The front corners of a wire shopping trolley hit shelves, cars and ankles. Design the guard for the right corner, 50,000 a year.

The rim there is two steel wires welded on each other: 7 mm on top and 6 mm below, centres 6.5 mm apart, outer faces flush. Take the top wire's centre line as datum. It turns through 86° at 70.5 mm radius. Upright 4 mm wires stand against the inside of the rim, with inner faces 6.5 mm in from the datum. The lower wire may sit up to 1 mm low after welding.

The guard may cover 142 mm of rim back from the sharp corner, where a 10.5 mm plastic strip begins, and about 90 mm across the front.

When nested trolleys are pulled apart, wire ends from the next trolley's gate slide forward along the rim and over the guard. They must not catch. It is pressed on by hand tools without screws, and a pull of 80 N must not lift it off.

The guard is a channel that drops over both rim wires and the tops of the uprights. It is 37 mm deep below the datum, with 2.5 mm walls, moulded in polypropylene, which bends for the snaps and takes knocks.

At each end a small barb catches under the top wire. Below it a hook reaches 3 mm in, to the middle of the lower wire. The hook's face slopes by 25° and passes 0.3 mm from the wire as drawn. If the wire is welded low, a square face would stop against its side; the sloped one still draws in partway. I estimate that about 100 N pulls the guard off, which first samples must confirm.

For the sliding wire ends, the top is bevelled at 20° where the strip ends. On the inner wall a 3 mm ledge rises at 18° and fades into the corner, so they meet slopes and no step. The hooks' sloped faces need slides in the mould.

The model, in CadQuery:

```python
"""Right bumper."""

from math import cos, radians, tan
import cadquery as cq

HALF_WIDTH, TAPER, FLARE = 253.5, 3.7, 2  # at x = 0 on the upper belt; the walls close toward the nose and open upward, to nest
NOSE_X, CORNER_R = 635, 66
RIM_RISE = -1.6
MESH_D = 4
BELT_D = 6
RIM_D = 7
RIM_STEP = 6.5  # the two rim wires lie on each other
UPPER_BELT = (867, RIM_RISE)
TOP_RIM = (911, RIM_RISE)
SKIN = MESH_D / 2 + BELT_D  # from the wall to the outside of belts and rim
BUMPER_X, BUMPER_Y, BUMPER_DEEP, BUMPER_WALL = 498, 128, 37, 2.5
RAMP_WIDE, RAMP_LONG, RAMP_ANGLE, LEAD_IN, LEAD_ANGLE = 3, 98, 18, 1.5, 20  # a ledge rises along the inner wall and fades into the corner; the top is bevelled where the strip ends
CATCH_SLOPE, CATCH_ROOM = 25, 0.3  # the hook's face slopes, so that it also draws in under a lower rim that is welded low
CATCH_TIP = -RIM_STEP - (BELT_D / 2 + CATCH_ROOM) / cos(radians(CATCH_SLOPE))
BARBS, BARB_LONG = [(0.8, -2.3, 0.8, 3.4, 0), (3, CATCH_TIP, 0.5, 4.2, CATCH_SLOPE)], 10  # reach, tip, land, lead-in and slope: a catch under the top rim, and a hook under the middle of the lower rim
SIDES = (-1, 1)


def slope(angle):
    return tan(radians(angle))


def other_side(p):
    return cq.Vector(p.x, -p.y, p.z)


WALL_NORMAL = cq.Vector(slope(TAPER), 1, -slope(FLARE))


def on_wall(x, z, out=0):
    """A point of the left wall, or so far outside it."""
    return cq.Vector(x, HALF_WIDTH - x * slope(TAPER) + (z - UPPER_BELT[0]) * slope(FLARE) + out * WALL_NORMAL.Length, z)


def on_level(level, x, out=0):
    return on_wall(x, level[0] + x * slope(level[1]), out)


RIM_OUT = SKIN - RIM_D / 2
BUMPER_CORNER = on_level(TOP_RIM, NOSE_X + RIM_OUT, RIM_OUT)
BUMPER_PLACE = cq.Location(other_side(BUMPER_CORNER), cq.Vector(0, 1, 0), -RIM_RISE)
BUMPER_TAIL = cq.Vector((BUMPER_PLACE.inverse * cq.Location(other_side(on_level(TOP_RIM, BUMPER_X, RIM_OUT)))).toTuple()[0])
BUMPER_FRONT = BUMPER_CORNER.y - BUMPER_Y
BUMPER_TURN = (BUMPER_TAIL * -1).getAngle(cq.Vector(0, 1, 0))
CORNER_REACH = (CORNER_R + RIM_OUT) * tan(BUMPER_TURN / 2)
ARC_START = BUMPER_TAIL.normalized() * CORNER_REACH
BUMPER_PATH = (
    cq.Workplane("XY")
    .moveTo(BUMPER_TAIL.x, BUMPER_TAIL.y)
    .lineTo(ARC_START.x, ARC_START.y)
    .tangentArcPoint((0, CORNER_REACH), relative=False)
    .lineTo(0, BUMPER_FRONT)
    .wire()
    .val()
)
BUMPER_ENDS = [
    cq.Plane(origin=BUMPER_TAIL, xDir=cq.Vector(0, 0, 1).cross(BUMPER_TAIL), normal=BUMPER_TAIL),
    cq.Plane(origin=(0, BUMPER_FRONT, 0), xDir=(1, 0, 0), normal=(0, -1, 0)),
]  # x outward, y up


def below_rising(z, angle):
    """The space under a plane that rises forward from the bumper's tail."""
    plane = cq.Plane(origin=BUMPER_TAIL + cq.Vector(0, 0, z), xDir=(0, 1, 0), normal=(-slope(angle), 0, 1))
    return cq.Workplane(plane).rect(400, 400).extrude(-200)


def bumper_sweep(grow, deep):
    """The channel over the rim, grown by so much. Its inner wall leans in with the uprights, and steps in under the ramp."""
    inner, outer, top = RIM_OUT + MESH_D / 2 + 0.1 + grow, RIM_D / 2 + 0.05 + grow, RIM_D / 2 + grow
    channel = [
        (-inner - deep * slope(3), -deep),
        (outer + deep * slope(1), -deep),
        (outer - top * slope(1), top),
        (-inner + top * slope(3), top),
    ]
    section = cq.Sketch().polygon(channel + channel[:1]).vertices(">Y").fillet(1.5 + grow).reset()
    body = cq.Workplane(BUMPER_ENDS[0]).placeSketch(section).sweep(BUMPER_PATH)

    step = [
        (-inner - RAMP_WIDE - deep * slope(3), -deep),
        (-inner / 2, -deep),
        (-inner / 2, top - BUMPER_WALL),
        (-inner - RAMP_WIDE, top - BUMPER_WALL),
    ]
    section = cq.Sketch().polygon(step + step[:1]).vertices(">Y and (not >X)").fillet(0.5 + grow).reset()
    ledge = cq.Workplane(BUMPER_ENDS[0]).placeSketch(section).extrude(-RAMP_LONG)
    return body.union(ledge.intersect(below_rising(grow - BUMPER_DEEP, RAMP_ANGLE)))


bumper = (
    bumper_sweep(BUMPER_WALL, BUMPER_DEEP)
    .cut(bumper_sweep(0, BUMPER_DEEP + 1))
    .intersect(below_rising(RIM_D / 2 + BUMPER_WALL - LEAD_IN, LEAD_ANGLE))
)
for end, way in zip(BUMPER_ENDS, SIDES):  # at each end a barb catches under each rim wire
    for reach, tip, land, lead, angle in BARBS:
        barb = (
            cq.Workplane(end)
            .polyline([
                (RIM_D / 2 - reach, tip - land),
                (RIM_D / 2 + 0.6, tip - lead),
                (RIM_D / 2 + 0.6, tip + (reach + 0.6) * slope(angle)),
                (RIM_D / 2 - reach, tip),
            ])
            .close()
            .extrude(way * BARB_LONG)
        )
        bumper = bumper.union(barb)

result = bumper
```
